A panning sewer camera hangs in a fork, and this part protects both and turns with them. Lengths run forward from its rear end. There it slips over a disc 98.7 mm across with four M4 threads, 5.5 mm in and 90° apart. The pan axis crosses at 102 mm, and the fork needs 96 mm of clear bore. On one side the lens must look out freely from 25° to 135° off straight ahead. A nose piece of 102.5 mm bore starts at 232 and is screwed on at 238, at four places round the lower half. If the crawler lands on its nose, 490 N passes through this part, from the nose piece's tip, about 49 mm above the tube's axis. Light and water should pass through. Forty a year.

The lens's line of sight sets the window. At 51 mm radius, a view 25° off straight ahead leaves the tube 109 mm beyond the pan axis, and one at 135° leaves 51 mm behind it. The window runs from 48 to 230 mm, so it clears 22° to 136°. It is 48° wide, with 10 mm corners.

Elsewhere 28 mm holes, in rows 45° apart, let light and water through. They are cut flat in 1.5 mm stainless 304 by laser; then the sheet is rolled to 102 mm and welded. Screw holes follow in a jig, since rolling and welding would shift them, and paint comes last.

Where window and holes lie side by side, about 78 mm of the circumference is left. Spread evenly, the landing load there is 490/(78 × 1.5) = 4 MPa. But it enters 49 mm off the axis, and the cut section keeps a second moment of about 168,000 mm⁴, so bending adds 490 × 49 × 49/168,000 = 7 MPa. The sum, 11 MPa, is far below the sheet's yield of about 205 MPa. The narrowest strip, between window and next hole, is about 4.5 mm wide and will be the first to dent.

The part in build123d (millimetres):

```python
"""Guard. Rolled from perforated sheet. It turns with the fork, so the window stays before the lens from 22 to 135 degrees of pan, all round the pipe."""

from math import cos, dist, radians, sin, tan
from build123d import *

CLEAR = {2: 2.4, 2.5: 2.9, 3: 3.4, 4: 4.5, 5: 5.5, 6: 6.6, 8: 9}
GUARD_F = 450
GUARD_R = 51
GUARD_WALL = 1.5
GUARD_L = 244
GUARD_HOLE = 28
GUARD_ROWS = 8
GUARD_RINGS = [26 + 38 * k for k in range(6)]
GUARD_SCREW, GUARD_ANGLES = 5.5, (22.5, 112.5, 202.5, 292.5)
SIGHT_ANGLE, SIGHT_HALF, SIGHT_Z, SIGHT_R = 180, 24, (48, 230), 10  # the zoom camera's window, on the guard's right side
SCOOP_F = 682
SCOOP_SCREW = 6
SCOOP_ANGLES = (180, 225, 315, 360)
Z = Vector(0, 0, 1)


def frame(origin, z=Z, x=None):
    """A place whose z axis points along z."""
    return Location(Plane(origin, x_dir=x, z_dir=z))


def polar(radius, angle, centre=(0, 0)):
    return centre[0] + radius * cos(radians(angle)), centre[1] + radius * sin(radians(angle))


def radial(radius, angle, z):
    """A place on a cylinder about z that looks outward."""
    return frame((*polar(radius, angle), z), (*polar(1, angle), 0), Z)


def outline(*corners):
    """A polygon; a third number rounds that corner."""
    with BuildSketch() as sketch:
        Polygon(*[c[:2] for c in corners], align=None)
        for c in corners:
            if len(c) > 2:
                fillet(sketch.vertices().sort_by_distance((c[0], c[1], 0))[0], c[2])
    return sketch.sketch


def half_section(*corners):
    """The section of a turned piece as (radius, z); a third number chamfers that corner."""
    points = []
    for before, c, after in zip(corners[-1:] + corners[:-1], corners, corners[1:] + corners[:1]):
        towards = lambda p: tuple(u + (v - u) * c[2] / dist(c[:2], p[:2]) for u, v in zip(c[:2], p[:2]))
        points += [towards(before), towards(after)] if len(c) > 2 else [c]
    return Plane.XZ * outline(*points)


def sink(places, *corners):
    """Cuts a round tool, given by its half section, down from each place."""
    tool = Solid.revolve(half_section((0, 2), (corners[0][0], 2), *corners).face(), 360, Axis.Z)
    add([place * tool for place in places], mode=Mode.SUBTRACT)


def point_of(d):
    return d / 2 / tan(radians(59))


def drill(places, d, depth, blind=False):
    sink(places, (d / 2, -depth), (0, -depth - blind * point_of(d)))


SIGHT_RINGS = [(SIGHT_ANGLE, z) for z in GUARD_RINGS if SIGHT_Z[0] < z < SIGHT_Z[1]]
GUARD_HOLES = [hole for k in range(GUARD_ROWS) for z in GUARD_RINGS if (hole := (360 * k / GUARD_ROWS, z)) not in SIGHT_RINGS]

with BuildPart() as window:
    revolve(half_section(*[(GUARD_R + r, SIGHT_Z[k]) for r, k in ((-5, 0), (3, 0), (3, 1), (-5, 1))]), Axis.Z, 2 * SIGHT_HALF)
    fillet(window.edges().filter_by(GeomType.LINE).sort_by(SortBy.LENGTH)[:4], SIGHT_R)
with BuildPart() as part:
    with BuildSketch():
        Circle(GUARD_R)
        Circle(GUARD_R - GUARD_WALL, mode=Mode.SUBTRACT)
    extrude(amount=GUARD_L)
    drill([radial(GUARD_R, a, z) for a, z in GUARD_HOLES], GUARD_HOLE, 6)
    add(Rot(Z=SIGHT_ANGLE - SIGHT_HALF) * window.part, mode=Mode.SUBTRACT)
    drill([radial(GUARD_R, a, GUARD_SCREW) for a in GUARD_ANGLES], CLEAR[4], 3)
    drill([radial(GUARD_R, a, SCOOP_F - GUARD_F + SCOOP_SCREW) for a in SCOOP_ANGLES], CLEAR[3], 3)

result = part.part
```
